The forearm of a painting robot hangs on one hollow shaft, which a crank turns with up to 1,200 Nm and through which the forearm's cables pass; 200 are made a year. From the floor of the forearm housing's recess (150 mm wide, 18 mm deep, eight M10 threads on 122 mm) the shaft meets in turn a seal lip of 80 mm at 20 to 27 mm, two taper roller bearings of 65 mm bore at 29 to 52 and 61 to 84 mm, a crank with a 52 mm hexagon hole at 90 to 120 mm, and an M50 × 1.5 lock nut 14 mm thick. The face of the robot's arm, past which the flange turns, lies 20 mm from the floor. The crank's rod pulls sideways with up to 39 kN in a plane 153 mm from the same floor.

The rod pulls well outside the bearings, so bending governs. At the root of the hexagon, 89 mm from the floor, the moment is 39 kN × 64 mm = 2.5 kNm. With a 40 mm cable bore, the 52 mm hexagon then sees about 240 MPa at its corners, which calls for 42CrMo4 and not plain carbon steel.

The shaft is turned, and its diameters fall in one direction: flange 149.85, seal land 80, bearings 65, hexagon, thread 50. So everything slides on from one end, and one nut clamps cones, spacers and crank together. The bearing seat is ground.

I chose a hexagon, milled 0.03 mm over size for a press fit, because it passes the torque without a key to work loose.

The flange fills the recess. Its eight M10 heads are sunk to leave 9 mm under them; at 30 kN each, friction holds 2.2 kNm. The heads are 10 mm high, so they stand 1 mm out of the flange and pass the arm with 1 mm to spare: no washers fit under them.

The model, in build123d:

```python
"""Elbow shaft. The floor of the housing's recess lies at z = 116, and z rises toward the lock nut."""

import math
from build123d import *

SUB = Mode.SUBTRACT
UP = (Align.CENTER, Align.CENTER, Align.MIN)
OVER = Rot(180, 0, 0)


def sin(degrees):
    return math.sin(math.radians(degrees))


def cos(degrees):
    return math.cos(math.radians(degrees))


def polar(radius, degrees):
    return radius * cos(degrees), radius * sin(degrees)


def circle(pcd, angles):
    return [polar(pcd / 2, a) for a in angles]


def spaced(count, start=0.0):
    return [start + k * 360 / count for k in range(count)]


CLEAR = {3: 3.4, 4: 4.5, 5: 5.5, 6: 6.6, 8: 9, 10: 11, 12: 13.5, 16: 17.5, 20: 22}
PRESS = 0.03
GROOVE_W = 1.3
CRANK_Z = 206
CRANK_T = 30
HEXAGON = 52
NUT_D, NUT_T, SHAFT_BORE = 50, 14, 40  # GUK 10 self-locking nut
ELBOW_BEARING, ELBOW_BEARING_Z, ELBOW_SEAL = (65, 100, 23), (145, 177), (80, 100, 7)
ELBOW_BOSS = 134
ELBOW_FLANGE, ELBOW_FLANGE_T, ELBOW_BOLTS = 150, 18, circle(122, spaced(8, 22.5))


def at(points, z=0.0, frame=Location(), down=False):
    """Places on the face at z of a frame; their z points out of the material."""
    return [frame * Pos(x, y, z) * (OVER if down else Location()) for x, y in points]


def disc(d, z0, z1, points=((0, 0),), frame=Location(), mode=Mode.ADD):
    with Locations(*at(points, z0, frame)):
        Cylinder(d / 2, z1 - z0, align=UP, mode=mode)


def bore(d, z0, z1, points=((0, 0),), frame=Location()):
    disc(d, z0, z1, points, frame, SUB)


def outline(points, frame=Location()):
    return frame * Face(Wire.make_polygon([Vector(*p) for p in points]))


def run(z, *steps):
    """Corners (diameter, z) of a stepped contour that starts at z; each step is (diameter, the z at which it ends)."""
    ends = [z, *(end for _, end in steps)]
    return [(d, v) for (d, _), a, b in zip(steps, ends, ends[1:]) for v in (a, b)]


def half_section(outside, inside=0, lead=0.4):
    """The face that is revolved for a turned piece. inside: corners, or a plain bore. Square outer corners get a lead-in, except at narrow grooves."""
    if not isinstance(inside, list):
        inside = [(inside, outside[0][1]), (inside, outside[-1][1])]
    loop, points = [Vector(d / 2, z) for d, z in outside + inside[::-1]], []
    for k, here in enumerate(loop):
        before, back, on, after = (loop[(k + i) % len(loop)] for i in (-2, -1, 1, 2))
        come, go = here - back, on - here
        grooved = any(abs(abs(a.Y - b.Y) - GROOVE_W) < 1e-6 for a, b in ((before, back), (on, after)))
        if lead and here.X > 0 and come.cross(go).Z > 0 and abs(come.dot(go)) < 1e-9 and min(come.length, go.length) > 2.2 * lead and not grooved:
            points += [here - come.normalized() * lead, here + go.normalized() * lead]
        else:
            points.append(here)
    return outline([(p.X, 0, p.Y) for p in points])


def rise(face, height, mode=Mode.ADD):
    """Extrudes a level face upward."""
    extrude(face, height, dir=(0, 0, 1), mode=mode)


def ring_face(d, frame):
    return frame * Face(Wire.make_circle(d / 2))


def hexagon(across, z):
    return outline([(*polar(across / 2 / cos(30), a), z) for a in spaced(6)])


CRANK_TOP = CRANK_Z + CRANK_T
NUT_END = [(NUT_D - 3, CRANK_TOP + 3), (NUT_D, CRANK_TOP + NUT_T + 1)]  # M50 x 1.5 with its relief


def flats(z):
    """The hexagon that a crank is drawn onto."""
    rise(ring_face(80, Pos(0, 0, z)) - hexagon(HEXAGON + PRESS, z), CRANK_TOP - 0.5 - z, SUB)


face, end = ELBOW_BOSS - ELBOW_FLANGE_T, CRANK_Z - 1
with BuildPart() as p:
    revolve(half_section(run(face, (ELBOW_FLANGE - 0.15, ELBOW_BOSS), (ELBOW_SEAL[0], ELBOW_BEARING_Z[0]), (ELBOW_BEARING[0], end), (59.8, CRANK_TOP - 0.5), *NUT_END), SHAFT_BORE, 1), Axis.Z)
    flats(end)
    bore(CLEAR[10], face, ELBOW_BOSS, ELBOW_BOLTS)
    bore(17.5, face + 9, ELBOW_BOSS, ELBOW_BOLTS)

result = p.part
```
